Please design the rigid handle of a dish wand. It holds at least 50 mL of washing-up liquid, level visible.

Datum: x = 0 at the cap's seat, on the axis, forwards negative; z up.

- Rear: screw plug, thread 21 × 3 mm at x = −9 to −15; O-ring 20 × 2 at −2.8 on a 20 mm groove; cap's outside oval 32 × 27.6 mm.
- Front: copolyester plate facing down, 30° to the axis; recess 65.3 × 39.3 mm, 1.3 deep, floor centred at x = −141.3, z = −1.3.
- Top: copolyester collar at x = −93.5, hole 32.6 × 23.8 mm, flat seat at z = 12.8. Its hollow is an ellipsoid, half axes 25.3 × 15.2 × 16.4, centred 7.95 below; its lower edge follows radius 31 about x = −92, z = 37. It carries the pump's button, a soft dome that presses on the handle's contents through the hole, so the handle is open beneath it.
- Flush 1.4 mm soft sleeve behind the collar.

Loads: 3.8 N·m bending, 20 kPa inside. Dishwasher, 70 °C. 500,000 a year.

The level must show and both neighbours are copolyester, so the body is clear copolyester too and can be welded to them. It is one injection moulding with cores from both ends: the bore widens from 21.4 mm at the neck to 34 × 26.8 mm at the mouth.

The neck's thread is a single ridge of 0.92 turn, so the two cores part there and draw straight. Behind it, a 23.2 mm seat leaves the O-ring 1.6 mm, a squeeze of a fifth, with a tapered lead-in.

At the mouth, a 1.3 mm high oval spigot enters the plate's recess with 0.05 mm a side at its floor. On top, a boss locates the collar. Its flat carries a 0.35 mm ridge that melts into an airtight weld. The sleeve's recess is 1.4 mm deep and ends at a step all round.

The model, in FreeCAD:

```python
"""Body."""

import FreeCAD as App
import Part
from FreeCAD import Vector
from math import cos, radians, sin, tan

DRAFT = 1
RIDGE_H, RIDGE_TIP, PILOT = 0.35, 0.2, 0.1  # ultrasonic welds: the ridge that melts, and the play of what locates the halves
SLANT = 30  # sponge face to handle axis
TAIL_W, TAIL_H = 16, 13.8
MOUTH_X, MOUTH_W, MOUTH_H = -140, 20.5, 17
TUBE = [(0, TAIL_W, TAIL_H, 0), (-35, 16.3, 14, 0), (-70, 16.9, 14.4, 15), (-105, 18.4, 15.6, 38), (MOUTH_X, MOUTH_W, MOUTH_H, 90 - SLANT)]
NECK_X, NECK_R = -15, 10.7
BORE = [(NECK_X, NECK_R, NECK_R, 0), (-42, 11.4, 10.9, 0), (-72, 12.7, 11.1, 15), (-106, 14.6, 11.6, 38), (-145, 17, 13.4, 90 - SLANT)]
SKIRT, GATE_Z = 0.5, -17.1  # square edge round the mouth; flat for the gate under its heel
GRIP_T, BAND = 1.4, 7
GRIP_EDGE = [(-95, -18), (-91.5, -8), (-87.5, -0.5), (-80, 6), (-72, 8), (-58, 8.2), (-47, 9.8), (-41.5, 12.2), (-37, 16)]  # x, z
BUTTON_X = -93.5
SADDLE_X, SADDLE_Z, SADDLE_R = -92, 37, 31  # the collar's lower edge
SEAM_Z = 14.4
CROWN, CROWN_Z, COLLAR_T, COLLAR_HOLE = (26.5, 16.4, 17.6), 5.2, 1.2, (16.3, 11.9)
LAND_Z, COLLAR_RIDGE = 12.8, (17.1, 12.55)  # flat weld land under the collar
SEAT_R = 11.6
SEAT_L = 5.4
PITCH = 3
THREAD_H = 1
THREAD_ROOT = 2.2
THREAD_CREST = 0.8
THREAD_X = -7.6
CARRIER_H = 6.5
PLATE_T = 2.05
MOUTH_AT = 7.5
SPIGOT_X, SPIGOT, SPIGOT_H = 7, (32.6, 19.6), 1.3
PLATE_Z = CARRIER_H + PLATE_T
WELD_Z = PLATE_Z + RIDGE_H
COLLAR_Z = LAND_Z + RIDGE_H
HEAD = (
    App.Placement(Vector(MOUTH_X, 0, 0), App.Rotation(Vector(0, 1, 0), SLANT))
    * App.Placement(Vector(-MOUTH_AT, 0, -WELD_Z - SPIGOT_H - SKIRT), App.Rotation())
)


def tube(rows, inset=0):
    sections = []
    for x, width, height, lean in rows:
        lean = radians(lean)
        stretch = App.Matrix(
            0, -(height - inset) * tan(lean), cos(lean), x,
            width - inset, 0, 0, 0,
            0, height - inset, sin(lean), 0,
            0, 0, 0, 1,
        )
        circle = Part.Wire(Part.makeCircle(1))
        sections.append(circle.transformGeometry(stretch))
    return Part.makeLoft(sections, True, False, False, 8)


def ellipse(center, half_axes):
    return Part.Wire(Part.Ellipse(center, *half_axes).toShape())


def crown(inset=0):
    """The ellipsoid on which collar and dome lie."""
    a, b, c = (h - inset for h in CROWN)
    # the ball's poles turn to the handle's axis
    stretch = App.Matrix(
        0, 0, a, BUTTON_X,
        0, b, 0, 0,
        -c, 0, 0, CROWN_Z,
        0, 0, 0, 1,
    )
    return Part.makeSphere(1).transformGeometry(stretch)


def oval_post(half_axes, draft):
    """An upright oval through the button, of that size at the seam; it widens upward by the draft."""
    spread = SEAM_Z * tan(radians(draft))
    return Part.makeLoft([
        ellipse(Vector(BUTTON_X, 0, 0), [h - spread for h in half_axes]),
        ellipse(Vector(BUTTON_X, 0, 2 * SEAM_Z), [h + spread for h in half_axes]),
    ], True)


def roller(x, z, radius):
    """A cylinder that lies across the handle."""
    return Part.makeCylinder(radius, 60, Vector(x, -30, z), Vector(0, 1, 0))


def thread(root, way, start, turns, x):
    """A right-hand ridge on the radius root, outward (way 1) or inward (-1); start is in turns from the underside."""
    sunk, crest = root - way * 0.3, root + way * THREAD_H
    profile = Part.makePolygon([
        Vector(sunk, 0, -THREAD_ROOT / 2),
        Vector(crest, 0, -THREAD_CREST / 2),
        Vector(crest, 0, THREAD_CREST / 2),
        Vector(sunk, 0, THREAD_ROOT / 2),
        Vector(sunk, 0, -THREAD_ROOT / 2),
    ])
    helix = Part.Wire(Part.makeHelix(PITCH, PITCH * turns, root))
    ridge = helix.makePipeShell([profile], True, True)
    along = App.Rotation(Vector(0, 0, -1), Vector(0, -1, 0), Vector(-1, 0, 0))
    turn = App.Rotation(Vector(0, 0, 1), 360 * start)
    ridge.Placement = App.Placement(Vector(x - start * PITCH, 0, 0), along * turn)
    return ridge


def socket(play=0):
    """The room under the collar's flat weld face."""
    foot = CROWN_Z + 0.5
    slab = Part.makeBox(100, 100, COLLAR_Z - foot, Vector(BUTTON_X - 50, -50, foot))
    return crown(COLLAR_T + play).common(slab)


def weld_ridge(origin, half_axes):
    """An oval energy director, drawn as moulded: the horn melts it flat, and the seam closes on its stop"""

    def oval(side):
        return Part.makeLoft([
            ellipse(origin, [h + side * (RIDGE_TIP / 2 + RIDGE_H) for h in half_axes]),
            ellipse(origin + Vector(0, 0, RIDGE_H), [h + side * RIDGE_TIP / 2 for h in half_axes]),
        ], True)

    return oval(1).cut(oval(-1))


def grip_zone():
    """All that lies round the grip's recess in the body."""
    points = [Vector(x, -MOUTH_W, z) for x, z in GRIP_EDGE]
    spline = Part.BSplineCurve()
    spline.interpolate(points)
    lines = Part.makePolygon([
        points[-1],
        Vector(-BAND, -MOUTH_W, points[-1].z),
        Vector(-BAND, -MOUTH_W, points[0].z),
        points[0],
    ])
    outline = Part.Wire([spline.toShape()] + lines.Edges)
    return Part.Face(outline).extrude(Vector(0, 2 * MOUTH_W, 0)).cut(tube(TUBE, GRIP_T))


def handle_form():
    """Body and grip as one solid."""
    form = tube(TUBE)
    mouth = min(form.Faces, key=lambda face: face.CenterOfMass.x)
    skirt = mouth.extrude(HEAD.Rotation.multVec(Vector(0, 0, -SKIRT)))
    # spigot that enters the nose plate's rim
    spigot = Part.Face(ellipse(Vector(SPIGOT_X, 0, WELD_Z), SPIGOT)).extrude(Vector(0, 0, SPIGOT_H))
    spigot.Placement = HEAD
    below_gate = Part.makeBox(400, 100, 50, Vector(MOUTH_X - 200, -50, GATE_Z - 50))
    return (
        form.fuse(skirt)
        .fuse(spigot)
        .cut(below_gate)
        .cut(roller(SADDLE_X, SADDLE_Z, SADDLE_R))
        .fuse(socket(PILOT).translated(Vector(0, 0, -RIDGE_H)))  # boss that locates the collar
        .fuse(weld_ridge(Vector(BUTTON_X, 0, LAND_Z), COLLAR_RIDGE))
    )


def reservoir():
    # neck, and the O-ring's seat with its lead-in
    step = SEAT_R - NECK_R
    profile = Part.makePolygon([
        Vector(0, 0, 0),
        Vector(0, SEAT_R + 0.6, 0),
        Vector(-1.2, SEAT_R, 0),
        Vector(-SEAT_L, SEAT_R, 0),
        Vector(-SEAT_L - step, NECK_R, 0),
        Vector(NECK_X, NECK_R, 0),
        Vector(NECK_X, 0, 0),
        Vector(0, 0, 0),
    ])
    return (
        Part.Face(profile)
        .revolve(Vector(0, 0, 0), Vector(1, 0, 0), 360)
        .cut(thread(NECK_R, -1, 0.04, 0.92, THREAD_X))  # just short of a turn, so that two cores draw straight
        .fuse(tube(BORE))
    )


body = (
    handle_form()
    .cut(grip_zone())
    .cut(reservoir())
    .cut(oval_post(COLLAR_HOLE, draft=DRAFT))  # opening under the button
)

result = body
Part.show(result)
```
